Children run this toy rover into walls, and the piece at its nose takes the blow. It is also the rest for the opened canopy.

Datum: floor, midway between axles; y rearward, z up; mm.
- Chassis: a pocket between the front wall's inner face (y −68.4, leaning 0.7°) and a bulkhead (y −66.7, leaning 0.6°), 22 wide between two screw towers, narrowing downward and usable above z 17.6. The wall has a slot 12.2 wide at z 20, which opens upward at 3° a side.
- Body: a lip with its front at y −72.45, z 30.5 to 32.8, backed by ribs at x ±4. It may take the blow.
- Open canopy: comes to rest at z 50, y −83 to −79, at the middle.
- Loads: 75 N head-on at z 35; 44 N rearward on either outer end.
- Shield at least 58 of the nose's width.
- 100,000 a year.

Two loads shape this part: 75 N at the middle and 44 N at an end. I mould it in ABS, drawn toward the front, so that grille and honeycomb come straight from the tool.

The middle load should not bend the stem. Two ribs at x ±4 run back from the grille and stop 0.15 mm before the body's lip, which then takes the blow at about 15 MPa.

The bar is 65 mm wide and 4.3 mm deep. An end load works on a lever of about 20 mm, so the wings are solid out to x 15. From there a hollow at the back deepens to 2.1 mm at x 28, where little bending is left. The honeycomb costs 1 mm of depth, and the root sees about 50 MPa; that needs a test.

Below, 17 mm wide ears form a wedge that fills the pocket with 0.06 mm a side for adhesive. A hoop that reaches z 50.1 carries the canopy.

CAD program (FreeCAD, mm):

```python
"""Bull bar."""

import FreeCAD as App
import Part
from FreeCAD import Vector
from math import cos, pi, radians, sin, sqrt, tan

WALL = 1.5
DRAFT = 0.7
RIB_DRAFT = 0.6
PLAY, GLUE_GAP = 0.2, 0.12  # running and glued fits, on the diameter
LEAD = 0.4  # chamfer that leads a part into its seat
SIDES = (1, -1)
NOSE_Y = -72.4
LIP_Z = 30.5
TUB_Y0 = -70.2
TUB_Z = 9.3
RIM_Z = 43
BAR_W, BAR_Z, BAR_END_Z, BAR_LOW_Z, BAR_Y0, BAR_Y1 = 65, 40.3, 33, 29.7, -83.6, -79.3
GRILLE_W, GRILLE_Z, GRILLE_Y0, GRILLE_Y1 = 22, 28, -84.6, -77.6
HOOP_W, HOOP_Z, HOOP_Y0, HOOP_T, EYE_X, EYE_R = 23, 50.1, -82.6, 2.2, 20.6, 5.4
MESH = [(11.8, 31.3), (30.8, 34.1), (30.8, 38.8), (11.8, 38.8)]
MESH_PITCH, MESH_CELL = 2.3, 1.7
WING_CORE, WING_CORE_X = 2.1, (15, 28)  # depth of a wing's hollow, which begins and reaches it at these
STEM_W, STEM_Y0, STEM_Z = 12, -79, 20
EAR_W = 17
EAR_Y1 = -66.8
EAR_PARTING = -67.1
HEEL_Z = 18
BUFFER_Z = 35
BUFFER_GAP = 0.15
NOSE_RIB_X = 4

XY = App.Placement()
YZ = App.Placement(Vector(0, 0, 0), App.Rotation(Vector(1, 1, 1), 120))


def across(y):
    """The upright plane at y, which faces forward (-y)."""
    return App.Placement(Vector(0, y, 0), App.Rotation(Vector(1, 0, 0), 90))


def outline(plane, corners, inset=0):
    """A closed wire round convex corners (u, v) or (u, v, radius), moved inwards by inset."""
    points = [Vector(c[0], c[1], 0) for c in corners]
    runs = []
    for i, (p, c) in enumerate(zip(points, corners)):
        a = (p - points[i - 1]).normalize()
        b = (points[(i + 1) % len(points)] - p).normalize()
        half = a.getAngle(b) / 2
        inwards = (b - a).normalize()
        corner = p + inwards * (inset / cos(half))
        run = [corner]
        if len(c) == 3:
            radius = c[2] - inset
            reach = radius * tan(half)
            run = [corner - a * reach, corner + inwards * (radius / cos(half) - radius), corner + b * reach]
        runs.append([plane.multVec(q) for q in run])
    edges = []
    for i, run in enumerate(runs):
        if len(run) == 3:
            edges.append(Part.Arc(*run).toShape())
        edges.append(Part.LineSegment(run[-1], runs[(i + 1) % len(runs)][0]).toShape())
    return Part.Wire(edges)


def rectangle(u0, u1, v0, v1, radius=0):
    corner = (radius,) if radius else ()
    return [(u0, v0, *corner), (u1, v0, *corner), (u1, v1, *corner), (u0, v1, *corner)]


def both_halves(half):
    """The whole of an outline from its right half, which runs from bottom to top."""
    return [*half, *[(-u, *rest) for u, *rest in reversed(half) if u]]


def prism(plane, corners, length, draft):
    """Extrudes along the plane's normal, or against it; draft narrows it on the way."""
    end = plane * App.Placement(Vector(0, 0, length), App.Rotation())
    return Part.makeLoft([outline(plane, corners), outline(end, corners, abs(length) * slope(draft))], True, True)


def disc(y, diameter, u, v, length, draft):
    """A round prism that runs forward from y."""
    radius = diameter / 2
    return Part.makeCone(radius, radius - length * slope(draft), length, Vector(u, y, v), Vector(0, -1, 0))


def through(plane, corners, width=200):
    way = plane.Rotation.multVec(Vector(0, 0, width))
    return Part.Face(outline(plane, corners)).translated(way * -0.5).extrude(way)


def pad(solid, radius):
    """A drafted pad with its front edges rounded."""
    front = min(solid.Faces, key=lambda f: f.CenterOfMass.y)
    return solid.makeFillet(radius, front.Edges)


def mirrored(shape):
    return shape.mirror(Vector(0, 0, 0), Vector(1, 0, 0))


def slope(angle):
    return tan(radians(angle))


def bulkhead_y(z):
    """The front face of the chassis' bulkhead, behind the bull bar."""
    return EAR_Y1 + (z - TUB_Z) * slope(RIB_DRAFT)


BAR_OUTLINE = both_halves([(GRILLE_W / 2, BAR_LOW_Z - 0.1), (BAR_W / 2, BAR_END_Z), (BAR_W / 2, BAR_Z)])


def buffer():
    """Two ribs on the stem, from the grille back to the nose: they pass a head-on blow straight to the body."""
    y0, y1 = GRILLE_Y0 + 2, NOSE_Y - 0.05 - BUFFER_GAP
    bevel = through(YZ, [(y1 - 1.5, BUFFER_Z + 0.5), (y1, BUFFER_Z - 2), (y1, BUFFER_Z + 0.5)])
    ribs = []
    for s in SIDES:
        rib = rectangle(s * NOSE_RIB_X - 0.95, s * NOSE_RIB_X + 0.95, LIP_Z - 1.2, BUFFER_Z)
        ribs.append(prism(across(y0), rib, y0 - y1, RIB_DRAFT).cut(bevel))
    return ribs


def bar_hollows():
    """Cored from behind."""
    hollow = [(GRILLE_W / 2 + 0.2, BAR_LOW_Z + 1.3), (BAR_W / 2 - 1.3, BAR_END_Z + 1.2), (BAR_W / 2 - 1.3, BAR_Z - 1.3),
              (GRILLE_W / 2 + 0.2, BAR_Z - 1.3)]
    wing = prism(across(BAR_Y1), hollow, WING_CORE, 1)
    # a slanting blow lands on a wing's tip, so its wall thickens toward a solid root
    x0, x1 = WING_CORE_X
    wing = wing.cut(through(XY, [(0, BAR_Y1), (x0, BAR_Y1), (x1, BAR_Y1 - WING_CORE), (0, BAR_Y1 - WING_CORE)]))
    depth = GRILLE_Y1 - GRILLE_Y0 - 2.4
    grille = prism(across(GRILLE_Y1), rectangle(1.4 - GRILLE_W / 2, GRILLE_W / 2 - 1.4, LIP_Z + 0.1, BAR_Z - 1.4), depth, 1)
    grille = grille.cut(buffer())
    rear = bulkhead_y(LIP_Z)
    stem = prism(across(rear), rectangle(1.4 - STEM_W / 2, STEM_W / 2 - 1.4, STEM_Z + 1.4, LIP_Z - 1.7), rear - STEM_Y0 - WALL, 1)
    return [wing, mirrored(wing), grille, stem]


def mesh_cells():
    """The honeycomb cells of the right wing, without the slivers at the field's edge."""
    plane = across(BAR_Y0 + 0.5)
    field = Part.Face(outline(plane, MESH, 0.2))
    radius = MESH_CELL / 2 / cos(pi / 6)
    cells = []
    for i in range(9):
        for j in range(4):
            u = (MESH[0][0] + MESH[1][0]) / 2 + (i - 4) * MESH_PITCH * sqrt(3) / 2
            v = 35.4 + (j + i % 2 / 2 - 1.75) * MESH_PITCH
            corners = [(u + radius * cos(k * pi / 3), v + radius * sin(k * pi / 3)) for k in range(6)]
            cell = Part.Face(outline(plane, corners)).common(field)
            cells += [f.extrude(Vector(0, 0.5, 0)) for f in cell.Faces if f.Area > 1.2]
    return cells


def make_bull_bar():
    eye = pad(disc(BAR_Y1, 2 * EYE_R, EYE_X, BAR_Z - 0.3, BAR_Y1 - HOOP_Y0, 1), 0.6)
    eye = eye.cut(Part.makeCylinder(EYE_R - 2.5, 20, Vector(EYE_X, BAR_Y1 - 10, BAR_Z - 0.3), Vector(0, 1, 0)))
    eye = eye.cut(through(across(BAR_Y1), rectangle(0, 40, 0, BAR_Z - 1), 20))

    bar = pad(prism(across(BAR_Y1), BAR_OUTLINE, BAR_Y1 - BAR_Y0, 1), 0.4)
    grille = rectangle(-GRILLE_W / 2, GRILLE_W / 2, GRILLE_Z, BAR_Z + 0.1)
    bar = bar.fuse(pad(prism(across(GRILLE_Y1), grille, GRILLE_Y1 - GRILLE_Y0, 1), 0.4))
    bar = bar.fuse([eye, mirrored(eye)])

    # hoop, on which the open canopy lies
    hoop = both_halves([(HOOP_W / 2 + 0.8, BAR_Z - 1), (HOOP_W / 2 - 0.4, HOOP_Z, 1.2)])
    hoop = pad(prism(across(BAR_Y1), hoop, BAR_Y1 - HOOP_Y0, 1), 0.4)
    x = HOOP_W / 2 - HOOP_T
    window = both_halves([(x - 3, BAR_Z + 1.3, 1), (x, BAR_Z + 3.5, 1), (x - 0.3, HOOP_Z - 1.8, 0.6)])
    bar = bar.fuse(hoop.cut(through(across(BAR_Y1), window, 20)))

    # stem, which drops into the chassis' slot
    stem = rectangle(-STEM_W / 2, STEM_W / 2, STEM_Z, GRILLE_Z)
    bar = bar.fuse(prism(across(EAR_PARTING), stem, EAR_PARTING - STEM_Y0, RIB_DRAFT))
    stem = rectangle(0.2 - STEM_W / 2, STEM_W / 2 - 0.2, GRILLE_Z - 1, LIP_Z - PLAY)
    bar = bar.fuse(prism(across(STEM_Y0), stem, STEM_Y0 - EAR_Y1 - 1, RIB_DRAFT))

    # ears: a wedge that fills the pocket between the chassis' front wall and its bulkhead, and is bonded there
    top = GRILLE_Z - 0.8
    front = [(TUB_Y0 + WALL + (RIM_Z - z) * slope(DRAFT) + GLUE_GAP / 2, z) for z in (top, HEEL_Z + 1.2)]
    bar = bar.fuse(through(YZ, [*front, (front[1][0] + LEAD, HEEL_Z), (EAR_Y1 + 1, HEEL_Z), (EAR_Y1 + 1, top)], EAR_W))
    rear = [(bulkhead_y(z) - GLUE_GAP / 2, z) for z in (TUB_Z, RIM_Z)]
    bar = bar.cut(through(YZ, [*rear, (0, RIM_Z), (0, TUB_Z)]))
    bar = bar.fuse(buffer()).removeSplitter()
    bar = bar.cut(bar_hollows())

    # honeycomb fields, and the grille with its slats and two bolt heads
    field = prism(across(BAR_Y0), MESH, -0.5, 10)
    bar = bar.cut([field, mirrored(field)])
    cells = mesh_cells()
    bar = bar.cut(cells + [mirrored(c) for c in cells])
    bar = bar.cut(prism(across(GRILLE_Y0), rectangle(-7.8, 7.8, GRILLE_Z + 1.6, BAR_Z - 1.6, 1), -0.6, 10))
    slats = []
    for k in range(4):
        x, z = (k - 1.5) * 3.2, GRILLE_Z + 5
        slats.append(prism(across(GRILLE_Y0 + 0.6), rectangle(x - 0.85, x + 0.85, z - 2.8, z + 2.8), -0.6, 5))
    bar = bar.cut(slats)
    bar = bar.fuse([disc(GRILLE_Y0 + 0.6, 2, s * 6.1, BAR_Z - 3.1, 0.6, 10) for s in SIDES])
    return bar.removeSplitter()


result = make_bull_bar()
Part.show(result)
```
